The robot's hull is an open steel tub, 400 mm wide. This piece closes its top and carries two rails, on which cabinet, arm and crate stand. Origin: the arm's axis, x forward, on the hull's top.

- Hull: top from x = -658 to 150; M5 nuts at x = -628, -440, -252, -64 and 124, y = ±185.
- Rails: 30 mm wide at y = ±160, held from below by M6 screws at x = -560, -260 and 90. Each screw may pull or push with 500 N.
- Battery and fuses must lift out between x = -628 and -234, y = ±124. A cover on eight 7.1 mm standoffs closes that way, at x = -614, -494, -374 and -254, y = ±137.
- Cables rise at (-150, 0) through a grommet for a 40 mm hole.

It gets dripped on. One per robot, 20 a year.

A flat plate does the whole job, so it is laser-cut: 808 x 400 mm, with every screw hole in the same cut. Only the eight standoff holes are drilled, because pressed-in standoffs need a close size.

The rails stand 25 mm inboard of the hull's screws, so the plate bends there. With 500 N spread over some 100 mm, a 4 mm plate sees 500 x 25 x 6 / (100 x 16) = 47 MPa, which suits 5052 aluminium. Aluminium also keeps the top light and doesn't rust where paint is scratched.

The opening is 404 x 252 mm, centred at x = -434. That leaves 8 mm behind the battery and 2 mm beside the widest load at each side. The plate left beside it is 74 mm wide and carries rail and hull screws.

The part in CadQuery (millimetres):

```python
"""Deck. Here z = 0 is the ground, and the hull's top lies at z = 296."""

import cadquery as cq

HULL_WIDTH = 400
HULL_TOP = 296
DECK, DECK_X, DECK_SCREWS, DECK_SCREW_Y = 4, (-658, 150), [-628 + 188 * k for k in range(5)], 185
OPENING_CORNER = 8
HATCH_X, HATCH_SIZE = -434, (404, 252)  # over battery and fuses
HATCH_SCREWS = [(x, y) for x in (-180, -60, 60, 180) for y in (-137, 137)]
RAIL_Y = 160
RAIL_SCREWS = (-560, -260, 90)
DECK_GROMMET, GROMMET_HOLE = (-150, 0), 40
CLEAR = {3: 3.4, 4: 4.5, 5: 5.5, 6: 6.6, 8: 9, 10: 11}
STANDOFF_HOLE = 7.1

DECK_HOLES = [(x, s * DECK_SCREW_Y) for x in DECK_SCREWS for s in (-1, 1)]

opening = (
    cq.Workplane("XY", origin=(HATCH_X, 0, HULL_TOP))
    .rect(*HATCH_SIZE)
    .extrude(DECK)
    .edges("|Z")
    .fillet(OPENING_CORNER)
)

deck = (
    cq.Workplane("XY", origin=(sum(DECK_X) / 2, 0, HULL_TOP))
    .rect(DECK_X[1] - DECK_X[0], HULL_WIDTH)
    .extrude(DECK)
    .edges("|Z")
    .fillet(6)
    .cut(opening)
    .faces(">Z")
    .workplane(origin=(0, 0, 0))
    .pushPoints(DECK_HOLES)
    .hole(CLEAR[5])
    .pushPoints([(x, s * RAIL_Y) for x in RAIL_SCREWS for s in (-1, 1)])
    .hole(CLEAR[6])
    .pushPoints([DECK_GROMMET])
    .hole(GROMMET_HOLE)
    .pushPoints([(HATCH_X + x, y) for x, y in HATCH_SCREWS])
    .hole(STANDOFF_HOLE)
)

result = deck
```
